Rear bearing carrier of a servo motor, 10,000 a year. Datum: front joint face and shaft axis, z rearward, y up.
- Stator sleeve: bore 64, with its stack 3.2 mm ahead of the joint. M4 tie bolts at (-17.5, 31.5) and its quarter turns reach z = 7.5.
- Steel bearing bush, z = 16 to 29, 37.06 outside over its front 7 mm and 36.9 behind. Load 111 N radial, with a 90 N spring against a shoulder at z = 29.
- Encoder cap: joint at z = 35, spigot 65 and 5 long, M4 at (±30.5, ±25) reaching 6 mm in, 3 mm dowel at (24.2, -30.5).
- Coupling, 18 across, turns from z = 30 up to the encoder's face at z = 50, with loose leads, 1 mm thick or more, round it.
- Power connector, 28 square, on a level seat at y = 37.5, centred at x = 4.5, z = 14; M3 holes 22.6 apart; an 18.6 mm ring hangs below it.
- Potted winding ends at z = 7.8; power leads, 1.8 mm thick, and sensor leads, 1.4 mm, loop behind it. An M3 earth screw and a 6 mm sensor socket go inside.
- Rating plate, 30 along z and 32 high, on a flat at x = -35.4, centred at y = 0, z = 19; two grooved pins, 2 x 3, at y = -13, z = 7.5 and y = 13, z = 30.5.

Most of this shape is there to keep things apart, and casting gives it nearly free. I use A380, die-cast with a slide for the connector's seat, then turned, milled and tapped.

A web 4.5 mm thick carries the hub. The hub is bored 37 mm, which grips the front 7 mm of the bush by 0.06 mm. Its collar runs forward to z = 9, close behind the potting, so the looped leads can't touch the shaft. Behind the web, a shroud stands at least 1 mm clear of the coupling and ends 0.7 mm before the encoder, a gap too narrow for a lead.

The front spigot is 2.5 mm long and so stays 0.7 mm off the stack. The tie bolts' threads are 9 mm deep for 7.5 mm of screw. Under the connector a cored opening lets its ring and leads through. A spot-faced boss inside takes the earth screw, and a 6 mm hole in the web takes the winding sensor's socket.

The part in CadQuery (millimetres):

```python
"""Rear shield. Z runs rearward from the motor's flange face, so the brief's z = 0 is at 119 here (STATOR_REAR)."""

import math
import cadquery as cq

DRAFT, CORE_DRAFT = 1, 2  # degrees on the outside and on the cores of die castings
STOCK = 0.6  # on cast faces that are machined
SLIP = 0.04
DOWEL_PRESS = 0.02
PITCH = {2: 0.4, 2.5: 0.45, 3: 0.5, 4: 0.7, 5: 0.8, 22: 1}
STATOR_REAR = 119
COLLAR_FRONT = 144
CAP_SEAM = 154
HALF, CROWN_FLAT, CORNER_R = 36, 17, 45
ARM = 22
CHANNEL_CHAMFER = 5.8
BAND_HALF, BAND_DEPTH, ARMS, EDGE_BLEND = 12, 0.7, (0, 90, 180, 270), 0.8
BOLT_ALONG, BOLT_OUT = 17.5, 31.5  # a tie bolt in one corner of each arm; the flange screws don't reach this part
SPIGOT_L = 5
YOKE_D = 64
REAR_ROOM_R = 30.2
ROOM_SIDE = 14
ROOM_WIDE = 19.5
ROOM_OUT = 32.8
REGISTER_L = 2.5
REAR_BEARING, REAR_BEARING_AT = (12, 32, 10, 18.4), 136  # 6201
ENCODER_AT = 169
GUARD_AT = 128
REAR_HUB_AT = 135
REAR_HUB_R = 21
WEB_FRONT = 143.5
WEB_REAR = 148
SPRING_L = 2
LIP_D = 20
SHROUD_D, SHROUD_GAP = 24.6, 0.7  # round the coupling; its gap to the encoder is too narrow for a lead
BUSH_D = 37
CAP_SPIGOT_D, TIE_TAP = 65, 9
WEB_HOLE_R, EARTH_ANGLE, EARTH_SEAT, SOCKET_ANGLE, SOCKET_D = 25.2, 135, 141.5, 245, 6
EARTH_BOSS_D, EARTH_BOSS_H, EARTH_SPOT_D = 5.8, 0.3, 7  # spot-faced and left bare
POWER_X, POWER_Z, POWER_PAD = 4.5, 133, 37.5
PAD_W = 29
PAD_HOLE_D = 19.5
PAD_TAP = 5.4
PLATE_L = 30
PLATE_H = 32
PLATE_Z = 138
PLATE_SEAT = 35.4
RIVET_D, RIVET_L, RIVETS = 2, 3, ((-11.5, -13), (11.5, 13))  # along the motor, and up
CAP_SCREW_X = 30.5
CAP_SCREW_Y = 25
CAP_TAP = 7.1
DOWEL_D, DOWEL_L, DOWEL_XY = 3, 8, (24.2, -30.5)  # keeps the commutation angle
BASE_W = 28
BASE_CORNER = 2.5
BASE_HOLES = 22.6
BOLT_R, BOLT_ANGLE = math.hypot(BOLT_ALONG, BOLT_OUT), math.degrees(math.atan2(BOLT_OUT, BOLT_ALONG))
TIE_BOLT_ANGLE = 180 - BOLT_ANGLE
CAP_SCREWS = [(x * CAP_SCREW_X, y * CAP_SCREW_Y) for x in (-1, 1) for y in (-1, 1)]


def lean(depth, angle=DRAFT):
    return depth * math.tan(math.radians(angle))


def polar(r, angle):
    return r * math.cos(math.radians(angle)), r * math.sin(math.radians(angle))


def turned(*points):
    """Radii and heights, revolved about Z."""
    return cq.Workplane("XZ").polyline(points).close().revolve(360, (0, 0, 0), (0, 1, 0))


def drill_depth(m, tap_depth):
    """The tap drill goes a pitch and a half further than the tap."""
    return round(tap_depth + 1.5 * PITCH[m] + 0.1, 1)


def blind_holes(plane, places, d, depth=None, tap_depth=None):
    """Drilled holes with their points, down from the plane; with tap_depth they are tapped, and d is the thread."""
    r = (d - PITCH[d]) / 2 if tap_depth else d / 2
    depth = depth or drill_depth(d, tap_depth)
    thread = [(d / 2, 0), (d / 2, -tap_depth), (r, -tap_depth)] if tap_depth else [(r, 0)]
    hole = turned((0, 0), *thread, (r, -depth), (0, -depth - 0.6 * r)).val()
    return cq.Workplane(plane).pushPoints(places).eachpoint(lambda loc: hole.moved(loc), True)


def all_round(shape, count=4):
    return [shape.moved(cq.Location((0, 0, 0), (0, 0, 1), 360 * k / count)) for k in range(count)]


def polygon(z, *points):
    return cq.Wire.makePolygon([cq.Vector(x, y, z) for x, y in points], close=True)


def rounded(x0, x1, y0, y1, r):
    """A rectangle with round corners."""
    face = cq.Face.makeFromWires(polygon(0, (x0, y0), (x1, y0), (x1, y1), (x0, y1)))
    return face.fillet2D(r, face.Vertices())


def crowned_square(z, inset=0.0):
    """Each side is flat in the middle and falls away to a corner on the 90 circle."""
    half, corner = HALF - inset, polar(CORNER_R - 1.03 * inset, 45)
    a, b, c, d = (cq.Vector(x, y, z) for x, y in ((corner[0], -corner[1]), (half, -CROWN_FLAT), (half, CROWN_FLAT), corner))
    side = [cq.Edge.makeLine(b, c), cq.Edge.makeTangentArc(c, c - b, d), cq.Edge.makeTangentArc(b, b - c, a)]
    return cq.Wire.assembleEdges([e for edge in side for e in all_round(edge)])


def channel(wider=0.0):
    """The channel in the corner between +X and +Y."""
    near, far, flat = ARM - wider, 2 * ARM - wider, CHANNEL_CHAMFER + 0.6 * wider
    return cq.Face.makeFromWires(polygon(0, (near + flat, near), (far, near), (far, far), (near, far), (near, near + flat)))


def cross_section(z, less=0.0):
    """The crowned square less its four channels, with the edges of the arms rounded."""
    face = cq.Face.makeFromWires(crowned_square(0, less)).cut(*all_round(channel(less))).Faces()[0]
    corners = [v for v in face.Vertices() if min(abs(v.Center().x), abs(v.Center().y)) > CROWN_FLAT + 1]
    return face.fillet2D(EDGE_BLEND, corners).outerWire().moved(cq.Location((0, 0, z)))


def band(z, deeper=0.0):
    """The shallow band in the +X side."""
    floor = HALF - BAND_DEPTH - deeper
    return polygon(z, (floor, -BAND_HALF), (floor + 2, -BAND_HALF - 4), (floor + 2, BAND_HALF + 4), (floor, BAND_HALF))


def lobed(z, r, lobes):
    """A circle with square lobes in the arms of the body; a lobe is its arm's angle, its two sides and its reach."""
    circle = cq.Face.makeFromWires(cq.Wire.makeCircle(r, cq.Vector(0, 0, z), cq.Vector(0, 0, 1)))
    squares = [rounded(0, out, right, left, 1.3).moved(cq.Location((0, 0, z), (0, 0, 1), turn)) for turn, right, left, out in lobes]
    return circle.fuse(*squares).clean().Faces()[0]


def between(*wires):
    """The drafted body between like outlines."""
    return cq.Workplane(obj=cq.Solid.makeLoft(list(wires), True))


def cored(places, d, mouth, floor):
    """Cast holes, d across at the mouth: leads for the drill, or only to keep the wall even."""
    depth, way = abs(floor - mouth), math.copysign(1, floor - mouth)
    core = cq.Solid.makeCone(d / 2, d / 2 - lean(depth, 1.5), depth, cq.Vector(0, 0, mouth), cq.Vector(0, 0, way))
    return cq.Workplane("XY").pushPoints(places).eachpoint(lambda loc: core.moved(loc), True)


def rib(angle, r0, r1, z0, z1, w):
    """A radial rib, w wide at its top z1."""
    def top(z, wide):
        outline = rounded(r0 - (wide - w) / 2, r1, -wide / 2, wide / 2, 0.45 * wide).outerWire()
        return outline.moved(cq.Location((0, 0, z), (0, 0, 1), angle))
    return between(top(z1, w), top(z0, w + 2 * lean(abs(z1 - z0), CORE_DRAFT)))


def spigot_stock(d, face, length):
    """What is turned away round a spigot with its lead-in, and off the rim of the face it stands on."""
    r, tip = (d - SLIP) / 2, face - length
    spigot = turned((0, tip - 1), (r - 1.6, tip - 1), (r, tip + 0.6), (r, face), (0, face))
    return cq.Workplane("XY", origin=(0, 0, tip - 1)).circle(CORNER_R + 1).extrude(length + 1).cut(spigot)


def bore_section(d, mouth, floor, inner_d):
    """Radii and heights of a bored seat with its lead-in, from the mouth to its shoulder."""
    way = math.copysign(1, floor - mouth)
    return [(d / 2 + 0.5, mouth), (d / 2, mouth + 0.5 * way), (d / 2, floor), (inner_d / 2, floor)]


def winding_room(mouth, floor, r, lobes):
    """Room for a winding head; its lobes keep the wall even, and leave only arcs of the spigot"""
    room = cq.Solid.extrudeLinear(lobed(mouth, r, lobes), cq.Vector(0, 0, floor - mouth), 1.5)
    return cq.Workplane(obj=room).faces(">Z").edges().fillet(0.5)


def rear_room():
    """The top lobe is split round the screws of the connector's base, and a side lobe is stepped round the plate's rivet."""
    screw = BASE_HOLES / 2
    top = [(90, -ROOM_WIDE, ROOM_SIDE, 29.8), (90, 2.6 - screw - POWER_X, screw - POWER_X - 2.6, ROOM_OUT + 1.5), (90, screw - POWER_X + 2.6, ROOM_SIDE, ROOM_OUT)]
    side = [(180, -ROOM_WIDE, -RIVETS[0][1] - RIVET_D, ROOM_OUT), (180, -ROOM_SIDE, ROOM_SIDE, ROOM_OUT - 1.8)]
    return winding_room(STATOR_REAR - REGISTER_L, WEB_FRONT, REAR_ROOM_R, top + side + [(turn, -ROOM_WIDE, ROOM_SIDE, ROOM_OUT) for turn in (0, 270)])


REAR_BEARING_END = REAR_BEARING_AT + REAR_BEARING[2]
SPRING_END = REAR_BEARING_END + SPRING_L
LIP_END, SHROUD_END, CAP_REGISTER_AT = SPRING_END + 3, ENCODER_AT - SHROUD_GAP, CAP_SEAM - SPIGOT_L - 0.4
POWER_PLANE = cq.Plane(origin=(POWER_X, POWER_PAD, POWER_Z), xDir=(0, 0, 1), normal=(0, 1, 0))
PLATE_PLANE = cq.Plane(origin=(-PLATE_SEAT, 0, PLATE_Z), xDir=(0, 0, 1), normal=(-1, 0, 0))
FRAME_EARTH = cq.Plane(origin=(*polar(WEB_HOLE_R, EARTH_ANGLE), EARTH_SEAT), xDir=(1, 0, 0), normal=(0, 0, -1))
PAD_CORE_L = 15
TIE_BOLTS = [polar(BOLT_R, TIE_BOLT_ANGLE + turn) for turn in ARMS]
CORNER_CORES = [(x * DOWEL_XY[0], y * DOWEL_XY[1]) for x, y in ((1, -1), (-1, 1), (-1, -1))]  # the dowel stands in the fourth corner, and the last is opposite it
SIDE_CORES = [polar(BOLT_R + 0.6, turn + side * (BOLT_ANGLE - 0.5)) for turn in ARMS for side in (-1, 1)]


def pad_core():
    """The cored cable way under the power connector."""
    r = PAD_HOLE_D / 2
    return cq.Solid.makeCone(r + lean(PAD_CORE_L, CORE_DRAFT), r, PAD_CORE_L, cq.Vector(POWER_X, POWER_PAD + STOCK, POWER_Z), cq.Vector(0, -1, 0))


def earth_boss():
    """As cast; FRAME_EARTH is its finished face."""
    foot = cq.Vector(*polar(WEB_HOLE_R, EARTH_ANGLE), EARTH_SEAT + EARTH_BOSS_H)
    return cq.Solid.makeCone(EARTH_BOSS_D / 2, EARTH_BOSS_D / 2 - 0.1, EARTH_BOSS_H + STOCK, foot, cq.Vector(0, 0, -1))


def rear_hub():
    """Its collar reaches forward to the potted winding, and keeps the leads' loops off the shaft."""
    return (
        turned((0, GUARD_AT), (REAR_HUB_R - 0.4, GUARD_AT), (REAR_HUB_R, WEB_FRONT - 0.8), (REAR_HUB_R + 0.8, WEB_FRONT), (0, WEB_FRONT))
        .union(rib(EARTH_ANGLE, REAR_HUB_R - 3, REAR_ROOM_R + 2, WEB_FRONT + 0.5, EARTH_SEAT + EARTH_BOSS_H, 7))
        .union(earth_boss())
    )


def coupling_shroud():
    """It stands on the hub's lip, and keeps the slack of the sensor's and the encoder's leads off the coupling"""
    bore_r, draft = LIP_D / 2 + 0.2, lean(SHROUD_END - LIP_END, CORE_DRAFT)
    root_r = SHROUD_D / 2 + draft
    return turned((bore_r, LIP_END), (root_r + 0.8, LIP_END), (root_r, LIP_END + 0.8), (SHROUD_D / 2, SHROUD_END), (bore_r + draft, SHROUD_END))


def rear_shield_casting():
    front, rear, tip = STATOR_REAR - STOCK, CAP_SEAM + STOCK, STATOR_REAR - REGISTER_L
    slim, seat_r, register_r = lean(COLLAR_FRONT - front), BUSH_D / 2 - STOCK, CAP_SPIGOT_D / 2 - STOCK
    pad = (
        cq.Workplane("XY")
        .box(PAD_W, 5, PAD_W + 0.1, centered=(True, False, False))
        .edges("|Y and >Z")
        .fillet(BASE_CORNER + (PAD_W - BASE_W) / 2)
        .translate((POWER_X, POWER_PAD + STOCK - 5, front))
    )
    body = (
        between(cross_section(front, slim), cross_section(COLLAR_FRONT))
        .union(between(crowned_square(COLLAR_FRONT), crowned_square(rear, lean(rear - COLLAR_FRONT))))
        .cut(between(band(front, slim), band(COLLAR_FRONT)))
        .union(pad)
        .union(cq.Solid.makeCone(YOKE_D / 2 + 0.4, YOKE_D / 2 + 0.5, front - tip, cq.Vector(0, 0, tip), cq.Vector(0, 0, 1)))
    )
    # winding room, web, bearing hub and the cap's register
    inside = turned(
        (0, GUARD_AT - 1), (BUSH_D / 2 + 0.7, GUARD_AT - 1), (BUSH_D / 2 + 0.5, REAR_HUB_AT), (seat_r + 0.3, REAR_HUB_AT),
        (seat_r - 0.2, SPRING_END - STOCK), (LIP_D / 2, SPRING_END - STOCK), (LIP_D / 2 + 0.2, LIP_END), (REAR_HUB_R - 2, LIP_END),
        (REAR_HUB_R - 0.5, WEB_REAR), (register_r - 0.9, WEB_REAR), (register_r - 0.1, WEB_REAR + 0.8), (register_r + 0.2, rear + 1), (0, rear + 1),
    )
    return (
        body.cut(rear_room())
        .union(rear_hub())
        .cut(inside)
        .union(coupling_shroud())
        .cut(pad_core())
        .cut(cored(TIE_BOLTS, 3, front, front + 9))
        .cut(cored(CAP_SCREWS, 3, rear, rear - 7.5))
        .cut(cored([DOWEL_XY], DOWEL_D - 0.4, rear, CAP_SEAM - DOWEL_L / 2 - 1))
        .cut(cored(CORNER_CORES, 5, rear, WEB_REAR))
        .cut(cored(SIDE_CORES, 3.6, rear, WEB_REAR))
    )


def make_rear_shield():
    front_face = cq.Plane(origin=(0, 0, STATOR_REAR), xDir=(1, 0, 0), normal=(0, 0, -1))
    rear_face = cq.Plane(origin=(0, 0, CAP_SEAM), xDir=(1, 0, 0), normal=(0, 0, 1))
    web = cq.Workplane("XY", origin=(0, 0, WEB_REAR))
    base_screws = [(x * BASE_HOLES / 2, y * BASE_HOLES / 2) for x in (-1, 1) for y in (-1, 1)]
    return (
        rear_shield_casting()
        .cut(spigot_stock(YOKE_D, STATOR_REAR, REGISTER_L))
        .cut(turned((0, REAR_HUB_AT), *bore_section(BUSH_D, REAR_HUB_AT, SPRING_END, 0)))
        .cut(cq.Workplane(rear_face).circle(CORNER_R + 1).circle(CAP_SPIGOT_D / 2 - 2).extrude(1))
        .cut(turned((CAP_SPIGOT_D / 2 - 2, CAP_SEAM), *bore_section(CAP_SPIGOT_D, CAP_SEAM, CAP_REGISTER_AT, CAP_SPIGOT_D - 4)))
        .cut(cq.Workplane(POWER_PLANE).box(PAD_W + 2, PAD_W + 2, 2, centered=(True, True, False)))
        .cut(blind_holes(POWER_PLANE, base_screws, 3, tap_depth=PAD_TAP))
        .cut(cq.Workplane(PLATE_PLANE).box(2 * PLATE_L, PLATE_H + 1, 2, centered=(True, True, False)))
        .cut(blind_holes(PLATE_PLANE, RIVETS, RIVET_D, RIVET_L))
        .cut(blind_holes(front_face, [(x, -y) for x, y in TIE_BOLTS], 4, tap_depth=TIE_TAP))
        .cut(blind_holes(rear_face, CAP_SCREWS, 4, tap_depth=CAP_TAP))
        .cut(blind_holes(rear_face, [DOWEL_XY], DOWEL_D - DOWEL_PRESS, DOWEL_L / 2 + 1.5))
        .cut(cq.Workplane(FRAME_EARTH).circle(EARTH_SPOT_D / 2).extrude(2 * STOCK))
        .cut(web.pushPoints([polar(WEB_HOLE_R, EARTH_ANGLE)]).circle(3 / 2).extrude(WEB_REAR - EARTH_SEAT, both=True, combine=False))
        .cut(web.pushPoints([polar(WEB_HOLE_R, SOCKET_ANGLE)]).circle(SOCKET_D / 2).extrude(WEB_REAR - WEB_FRONT + 1, both=True, combine=False))
    )


result = make_rear_shield()
```
